Behind a cleaning robot trails a squeegee, and this arm joins it to a pivot that lets it rise and swing. Take y rearwards from the pivot axis, z from the floor and x from the centre line. The pivot is a sleeve, bore 10 mm and 74 mm long across the robot, at z 125. The squeegee offers two M6-tapped bosses at x ±60, y 254, tops at z 66, and between them a 42 mm hose at y 256. A lifting wire hooks in at y 62 and can pull 750 N with the squeegee held down. The arm passes over a frame member whose top is at z 94, from y 90 to 164, and at 25° of swing it must meet round rubber stops, 30 mm across, with their faces at x ±100 and their middles at y 140, z 119. A squeegee that catches has to come away rearwards. It works wet; 2,000 a year.

The arm is laser-cut and bent from 5 mm steel. Two ears straddle the sleeve with 0.5 mm each side; one is bored 10.1 mm, the other tapped M8, so a shoulder screw forms the hinge.

The strip runs at z 104, 10 mm above the frame member, then steps down 38 mm to the bosses. Its 53 mm width brings its edge against the stops at about 25°. With the same width, the step's front corner would then be at y 194 × cos 25° − 26.5 × sin 25° = 164.6, only 0.6 mm behind the frame member, and would strike it once the rubber gives by about 1 mm. So the step is only 43 mm wide, from y 186 back to the fork. That puts its corner at y 194 × cos 25° − 21.5 × sin 25° = 166.7 and leaves 2.7 mm. The strip meets the stops further forward, at about y 180, where it has its full width.

The worst load is the wire pulling on a trapped squeegee. The bosses then hold back 750 × 62 / 254 = 183 N, which bends the strip at the wire's hole with 183 N × 192 mm = 35 N·m. There (53 − 5.5) × 5² / 6 = 198 mm³ remain: 178 MPa. S355 gives a factor of two. The narrower step bears less: 183 N × 68 mm = 12 N·m on 43 × 5² / 6 = 179 mm³, or 69 MPa.

At the rear the plate forks round the hose, with a gap of 50 mm. The slots for the clamping screws are 6.6 mm wide and open to the rear, so a caught squeegee slides off. Powder coat protects the steel. The ears' bore and thread are masked and greased instead: a coat of 0.08 mm would narrow the bore to 9.94 mm, too tight for the 10 mm shoulder.

The part in CadQuery (millimetres):

```python
"""Squeegee arm. Here y counts from a line 128 mm ahead of the pivot axis; x and z are as in the brief."""

import cadquery as cq

PIVOT_Y = 128
PIVOT_Z = 125
KNOB_AT = (60, 382)
CARRIER_Z = 66
STRIP_Z = 104
WIRE_FOOT_Y = 190
T = 5
BEND_INNER = 7.5
BEND_OUTER = BEND_INNER + T


def rounded(body, corners):
    """Fillets the edges centred at the given points: (point, radius)."""
    for spot, radius in corners:
        body = body.edges(cq.selectors.NearestToPointSelector(spot)).fillet(radius)
    return body


EAR_X = 42.5
STRIP_W = 53
STEP_W = 43  # narrower than the strip, to clear the frame member at full swing

(x, y), rear = KNOB_AT, KNOB_AT[1] + 16

ears = (
    cq.Workplane("XZ", origin=(0, PIVOT_Y + 14, 0))
    .polyline([
        (-EAR_X, PIVOT_Z + 13), (-EAR_X, STRIP_Z), (EAR_X, STRIP_Z), (EAR_X, PIVOT_Z + 13),
        (EAR_X - T, PIVOT_Z + 13), (EAR_X - T, STRIP_Z + T), (-EAR_X + T, STRIP_Z + T), (-EAR_X + T, PIVOT_Z + 13),
    ])
    .close()
    .extrude(28)
)
ears = rounded(ears, [
    ((-EAR_X, PIVOT_Y, STRIP_Z), BEND_OUTER),
    ((EAR_X, PIVOT_Y, STRIP_Z), BEND_OUTER),
    ((EAR_X - T, PIVOT_Y, STRIP_Z + T), BEND_INNER),
    ((-EAR_X + T, PIVOT_Y, STRIP_Z + T), BEND_INNER),
])

# its edges meet the rubber stops
strip = (
    cq.Workplane("XY", origin=(0, PIVOT_Y, STRIP_Z))
    .box(STRIP_W, 186, T, centered=(True, False, False))
)

step = (
    cq.Workplane("YZ", origin=(-STEP_W / 2, 0, 0))
    .polyline([
        (PIVOT_Y, STRIP_Z + T), (327, STRIP_Z + T), (327, CARRIER_Z + T), (345, CARRIER_Z + T),
        (345, CARRIER_Z), (327 - T, CARRIER_Z), (327 - T, STRIP_Z), (PIVOT_Y, STRIP_Z),
    ])
    .close()
    .extrude(STEP_W)
)
step = rounded(step, [
    ((0, 327, STRIP_Z + T), BEND_OUTER),
    ((0, 327 - T, STRIP_Z), BEND_INNER),
    ((0, 327, CARRIER_Z + T), BEND_INNER),
    ((0, 327 - T, CARRIER_Z), BEND_OUTER),
])

# open to the rear: a squeegee that catches is pulled off the arm
slot = (
    cq.Workplane("XY", origin=(x, y - 3.3 + 30, CARRIER_Z - 1))
    .slot2D(60, 6.6, 90)
    .extrude(T + 2)
)

# one half of the carrier, completed by its mirror image
carrier = (
    cq.Workplane("XY", origin=(0, 0, CARRIER_Z))
    .polyline([(0, 337), (55, 337), (x + 14, 356), (x + 14, rear), (25, rear), (25, 359), (0, 359)])
    .close()
    .extrude(T)
    .cut(slot)
)
middle = CARRIER_Z + T / 2
carrier = rounded(carrier, [
    ((55, 337, middle), 15),
    ((x + 14, 356, middle), 15),
    ((x + 14, rear, middle), 4),
    ((x + 3.3, rear, middle), 1),
    ((x - 3.3, rear, middle), 1),
    ((25, rear, middle), 5),
    ((25, 359, middle), 20),
]).mirror("YZ", union=True)

pivot = cq.Workplane("YZ", origin=(0, PIVOT_Y, PIVOT_Z))
wire_foot = cq.Workplane("XY", origin=(0, WIRE_FOOT_Y, STRIP_Z))

result = (
    ears.union(strip)
    .union(step)
    .union(carrier)
    .cut(pivot.circle(10.1 / 2).extrude(EAR_X))
    .cut(pivot.circle(8 / 2).extrude(-EAR_X))
    .cut(wire_foot.circle(5.5 / 2).extrude(T))
)
```
